- Holds one rotor bearing of a granulator outside the cutting chamber. One design must serve both ends.
- Datum: the end wall's outer face on the rotor's axis. True down is at 45 degrees at one end, 135 at the other.
- End wall: 28 thick, bore 110, six M12 threads on a 165 circle from 0 degrees. On the chamber side a recess 270 across and 10 deep, in which a disc of the rotor turns, leaves 18 at the bore and the threads. The flange's screws are M12 x 30; they must not reach the disc.
- Bearing 22212 (60 x 110 x 28), its middle 32 mm out. One end is located by a 2 mm ring; the other must float 2 mm each way.
- Shaft: 70 mm, 584 rpm, with a 70 x 90 x 10 seal on the chamber side. Plastic dust creeps along it.
- End cap: seats 50 mm out, 140 across, four M6 screws on a 125 circle from 45 degrees.
- Grease nipple M6.
- Withdrawn with its bearing through a 200 mm port.
- Load: 4.3 kN from belts plus a blow estimated at 20 kN; take 25 kN.
- 300 a year.

At 300 a year a pattern pays, so the housing is sand-cast in iron, then turned all over and drilled. The load is mild for iron: 25,000 / (110 x 28) = 8 N/mm² on the bearing's seat.

A spigot 14 long centres it in the wall's bore. The flange is 190 across, so it passes the 200 port, and 16 thick. The bearing's bore is 34 deep: 28 for the bearing, 2 on each side for float, and 2 for the cap's spigot. At the located end the ring and a longer spigot fill the float.

The seal sits in its own 90 mm seat behind a 72 mm throat. Ahead of it a slot 10 wide, through the spigot and 2 deep in the flange, leads dust out at 90 degrees. That is 45 degrees off true down at either end, so it drains on both. The nipple is opposite, on the upper side.

Two M12 threads between the flange holes serve to jack it off with the bearing. The flange's own screws are too short for this: they push 30 - 16 = 14 mm, and the bearing must move 28 along its seat on the shaft, after 2 of float at one end. Two M12 x 50 set screws push 50 - 16 = 34 mm, which is enough.

CAD program (build123d, mm):

```python
"""Bearing housing."""

from math import cos, radians, sin
from build123d import *

UP = (0, 0, 1)
RIGHT = (1, 0, 0)
FRONT = (0, -1, 0)
BACK = (0, 1, 0)
CUT = Mode.SUBTRACT
CLEAR = {4: 4.5, 5: 5.5, 6: 6.6, 8: 9, 10: 11, 12: 13.5, 16: 17.5}  # ISO 273 clearance holes


def at(x, y, z, way=UP):
    """A place on a face, its z axis pointing out of the work."""
    return Location(Plane((x, y, z), x_dir=Vector(BACK).cross(Vector(way)) if way[0] or way[2] else RIGHT, z_dir=way))


def raised(places, by):
    return [place * Pos(0, 0, by) for place in places]


def polar(r, angle, about=(0, 0)):
    return about[0] + r * cos(radians(angle)), about[1] + r * sin(radians(angle))


def bolt_circle(d, count, z, start=0):
    return [Pos(*polar(d / 2, start + 360 * k / count), z) for k in range(count)]


def outline(points):
    """A sketch through corners (u, v) or (u, v, radius)."""
    with BuildSketch(mode=Mode.PRIVATE) as sketch:
        Polygon(*[p[:2] for p in points], align=None)
        for u, v, radius in (p for p in points if len(p) == 3):
            fillet(sketch.vertices().sort_by_distance((u, v, 0))[0], radius)
    return sketch.sketch


def block(x0, x1, y0, y1, z0, z1, mode=Mode.ADD):
    with Locations(((x0 + x1) / 2, (y0 + y1) / 2, (z0 + z1) / 2)):
        Box(abs(x1 - x0), abs(y1 - y0), abs(z1 - z0), mode=mode)


def revolve_z(points, mode=Mode.ADD):
    """A half section in (r, z), turned about z."""
    revolve(Plane.XZ * outline(points), Axis.Z, mode=mode)


def drill(places, d, depth, pointed=False):
    with Locations(*places):
        Cylinder(d / 2, depth, align=(Align.CENTER, Align.CENTER, Align.MAX), mode=CUT)
        if pointed:
            with Locations((0, 0, -depth)):
                Cone(0, d / 2, 0.3 * d, align=(Align.CENTER, Align.CENTER, Align.MAX), mode=CUT)


SEAL_D = 70
BEARING_D = 110
BEARING_WIDTH = 28
INNER_SEAL = (90, 4, 10)
FLANGE_D, FLANGE_THICK, FLANGE_CIRCLE, BOSS_D, BOSS_LENGTH, CAP_THICK = 190, 16, 165, 140, 50, 10
BEARING_FLOAT = 2  # the right bearing floats so far each way; a ring locates the left one
BEARING_Z = FLANGE_THICK + BEARING_FLOAT
HOUSING_SPIGOT = 14
SPIGOT_PLAY = 0.15
HOUSING_THROAT = SEAL_D + 2
ABUTMENT_D = 100
WEEP_WIDTH, WEEP_DEPTH, NIPPLE_SPOT = 10, 2, 14
FLANGE_HOLES, JACKING_HOLES = bolt_circle(FLANGE_CIRCLE, 6, FLANGE_THICK), bolt_circle(FLANGE_CIRCLE, 2, FLANGE_THICK, 30)
CAP_HOLES = bolt_circle(125, 4, CAP_THICK, 45)
NIPPLE = at(0, 2 - BOSS_D / 2, BEARING_Z + BEARING_WIDTH / 2, FRONT)

spigot, bore, throat, rim, boss, (seal, floor, width) = (BEARING_D - SPIGOT_PLAY) / 2, BEARING_D / 2, HOUSING_THROAT / 2, FLANGE_D / 2, BOSS_D / 2, INNER_SEAL
with BuildPart() as part:
    revolve_z([(throat, -HOUSING_SPIGOT), (spigot - 1, -HOUSING_SPIGOT), (spigot, 2 - HOUSING_SPIGOT), (spigot, 0), (rim - 1, 0), (rim, 1),
               (rim, FLANGE_THICK - 1), (rim - 1, FLANGE_THICK), (boss, FLANGE_THICK, 2), (boss, BOSS_LENGTH - 1), (boss - 1, BOSS_LENGTH),
               (bore + 0.7, BOSS_LENGTH), (bore, BOSS_LENGTH - 1.2), (bore, FLANGE_THICK), (ABUTMENT_D / 2, FLANGE_THICK), (ABUTMENT_D / 2, floor + width),
               (seal / 2 + 0.5, floor + width), (seal / 2, floor + width - 1.5), (seal / 2, floor), (throat, floor)])
    drill(FLANGE_HOLES, CLEAR[12], FLANGE_THICK)
    drill(JACKING_HOLES, 12, FLANGE_THICK)  # two M12 x 50 set screws jack it off, with its bearing
    drill(raised(CAP_HOLES, BOSS_LENGTH - CAP_THICK), 6, 15)
    drill(raised([NIPPLE], 3), NIPPLE_SPOT, 3)
    drill([NIPPLE], 6, 15)
    block(-WEEP_WIDTH / 2, WEEP_WIDTH / 2, 0, FLANGE_D, -HOUSING_SPIGOT, WEEP_DEPTH, CUT)  # weep slot: dust leaves ahead of the seal

result = part.part
```
